A flat three-wire lead leaves a servo case through a notch in its end wall. Something must close the notch against splashes and keep the lead from chafing or sliding.

Datum: the wall's outer face and the centre of the ribbon.

- Ribbon: three round wires of 1.4 mm, side by side at 1.4 mm pitch, joined by 0.4 mm webs.
- Notch: 6.04 mm wide, through a 1.3 mm wall. Its sill is 1.4 mm below the ribbon's centre. The flat face of the upper case closes it 2.0 mm above. In that face, from 0.55 to 1.05 mm behind the outer face, runs a groove 0.3 mm deep with the seam's O-ring, of 0.4 mm cord, which crosses over the notch.
- Outside, it may stand out 2 mm and rise 1.6 mm above the ribbon's centre, because the case is tilted through a tight opening.
- Inside, a circuit board begins 2.6 mm from the outer face.
- It is fitted by hand as the case is closed, and must come out again for repair.
- 30,000 a year.

The seal has to close on two things at once, the notch and the ribbon, so the material must be soft. TPE does this and can be injection moulded at this volume.

The neck is 6.4 mm wide in a notch of 6.04, and 0.2 mm too large above and below. Closing the case squeezes it. Beside the outer wires the wall is moulded 1.1 mm thick and has 0.92 mm in the notch, so this is about a sixth, and it presses the wall against the lead. The way through has the ribbon's own section, with the webs, so no channels stay open between the wires.

A 0.9 mm flange on each side of the wall stops the grommet from being pulled out or pushed in. The inner one ends 2.2 mm from the outer face, clear of the board. The outer one rises only 1.4 mm above the ribbon's centre.

A tapered tail 0.9 mm long supports the lead where it bends. With the flange, it stands out 1.8 mm.

The part in CadQuery (millimetres):

```python
"""Grommet."""

import math

import cadquery as cq

SEAM_LOW = 6.5
LEAD_Z, NECK_W, NECK_H, NECK_L = 4.5, 6, 2.8, 1.3  # cable notch
GROMMET_LIP, GROMMET_FLANGE, GROMMET_TAIL = 0.7, 0.9, 0.9  # outside it stays low, so that the servo tilts into its bay in a plate of up to 2.5
GROMMET_SQUEEZE = 0.2  # a side: the notch squeezes the neck's wall by about a sixth beside the wires, so that it grips the lead
WIRE_D = 1.4
WIRE_WEB = 0.4


def grommet_skin():
    """Along x from the case's outer wall, which lies at x = 0; the seam's O-ring passes over its neck."""
    sill, seam, flange_w = -NECK_H / 2, SEAM_LOW - LEAD_Z, NECK_W + 2 * GROMMET_LIP
    skin = (
        cq.Workplane("YZ", origin=(0, 0, (sill + seam) / 2))
        .rect(NECK_W + 2 * GROMMET_SQUEEZE, seam - sill + 2 * GROMMET_SQUEEZE)
        .extrude(NECK_L)
    )
    for x, way, top in ((0, -1, NECK_H / 2), (NECK_L, 1, seam)):
        flange = (
            cq.Workplane("YZ", origin=(x, 0, (sill - GROMMET_LIP + top) / 2))
            .rect(flange_w, top - sill + GROMMET_LIP)
            .extrude(way * GROMMET_FLANGE)
            .edges("|X")
            .fillet(0.6)
        )
        skin = skin.union(flange)
    inset = GROMMET_TAIL * math.tan(math.radians(10))
    tip = cq.Sketch().rect(NECK_W - 2 * inset, NECK_H - 2 * inset).vertices().fillet(1.2 - inset)
    root = cq.Sketch().rect(NECK_W, NECK_H).vertices().fillet(1.2)
    tail = (
        cq.Workplane("YZ", origin=(-GROMMET_FLANGE - GROMMET_TAIL, 0, 0))
        .placeSketch(tip, root.moved(cq.Location(cq.Vector(0, 0, GROMMET_TAIL))))
        .loft()
    )
    return skin.union(tail)


def ribbon_way(x, length):
    """The ribbon's own section: three wires and the webs between them."""
    way = cq.Workplane("YZ", origin=(x, 0, 0)).rect(2 * WIRE_D, WIRE_WEB).extrude(length)
    for y in (0, -WIRE_D, WIRE_D):
        way = way.union(cq.Workplane("YZ", origin=(x, y, 0)).circle(WIRE_D / 2).extrude(length))
    return way


result = grommet_skin().cut(ribbon_way(-5, 10))
```
